A 6.5 kg battery stands upright on its plug in a robot's cabinet, with its back against a rail. Something must keep it down when the robot is knocked, yet let one person take the pack out.

- Measure from the line where the rail's face meets the level of the pack's top.
- On the pack's top is a round boss, 28 across and 10 high, 46.2 mm out from the rail.
- The rail has two M3 threads, 36 apart, 17 mm above the pack's top.
- A fixed plate lies 34 mm above the pack's top.
- The screws are reached only with a long key, from the side facing the rail.
- Hold the pack against 64 N upward (one g) and against sliding off the rail.
- Dry, indoors. 50 a year.

The pack must be held both down and back, so the strap is an angle with a hole that drops over the boss. It is 3 mm S235, laser-cut, bent once and powder-coated.

The flat leg is 50 mm wide and reaches 68 mm from the rail. Its 28.5 mm hole has 0.25 mm of play round the boss and keeps the pack from sliding away. With 64 N at the boss, the upright leg sees about 64 × 45 = 2,880 N mm at its screw holes, the weakest section. Divided by (50 − 7) × 3² / 6 = 64.5 mm³, that is 45 MPa, far below the steel's yield.

The upright leg is 22 mm high. To come off, the strap has to rise just over 10 mm past the boss, and 22 + 10.5 still passes under the plate at 34.

Two 3.4 mm holes face the open side, where the long key goes in.

CAD program (build123d, mm):

```python
"""Battery strap. Hooks over the boss on the battery's top and holds it down on its plug; a long key reaches its screws through the door.

x counts from the cabinet's middle and z from the ground: the line that the brief measures from lies at x = -92, z = 606.
"""

from build123d import *

ARM_X = 275  # the cabinet's middle, behind the robot's drive axle
CABINET_L = 200
CABINET_T = 4
BATTERY_Z = 190
BATTERY_L = 92
BATTERY_H = 416
BATTERY_BOSS = (28, 10)
PLUG_PLAY = 0.2
RAIL_T = 4
STRAP_T = 3
STRAP_W = 50
STRAP_H = 22
STRAP_PITCH = 36
STRAP_PAST = 22
BATTERY_X = ARM_X - CABINET_L / 2 + CABINET_T + RAIL_T + PLUG_PLAY + BATTERY_L / 2  # against the rail, the pack stands over its plug
CLEAR = {2.5: 2.9, 3: 3.4, 4: 4.5, 5: 5.5, 6: 6.6, 8: 9}
DOWN = (Align.CENTER, Align.CENTER, Align.MAX)
X = Vector(1, 0, 0)
Z = Vector(0, 0, 1)


def frame(origin, z, x):
    return Plane(origin, x, z).location


def bent_section(path, thickness, radius):
    """The section of a bent sheet. Its outside follows the path, turning left, with that inner radius."""
    with BuildSketch() as section:
        with BuildLine():
            FilletPolyline(*path, radius=radius + thickness)
            offset(amount=thickness, side=Side.LEFT)
        make_face()
    return section.sketch


def drill(places, d, depth):
    with Locations(*places):
        Cylinder(d / 2, depth, align=DOWN, mode=Mode.SUBTRACT)


SIDES = (-1, 1)
INNER_L = CABINET_L / 2 - CABINET_T
RAIL_X = BATTERY_X - ARM_X
STRAP_Z = BATTERY_Z + BATTERY_H
STRAP_SCREW_Z = STRAP_Z + STRAP_H - 5


def strap_screw_places(x):
    return [frame((x, s * STRAP_PITCH / 2, STRAP_SCREW_Z), X, Z) for s in SIDES]


back = RAIL_T - INNER_L
section = bent_section([(back, STRAP_Z + STRAP_H), (back, STRAP_Z), (RAIL_X + STRAP_PAST, STRAP_Z)], STRAP_T, STRAP_T)
with BuildPart() as part:
    extrude(Plane.XZ * section, STRAP_W / 2, both=True)
    drill([Pos(RAIL_X, 0, STRAP_Z + STRAP_T)], BATTERY_BOSS[0] + 0.5, STRAP_T)
    drill(strap_screw_places(back + STRAP_T), CLEAR[3], STRAP_T)

result = part.part
```
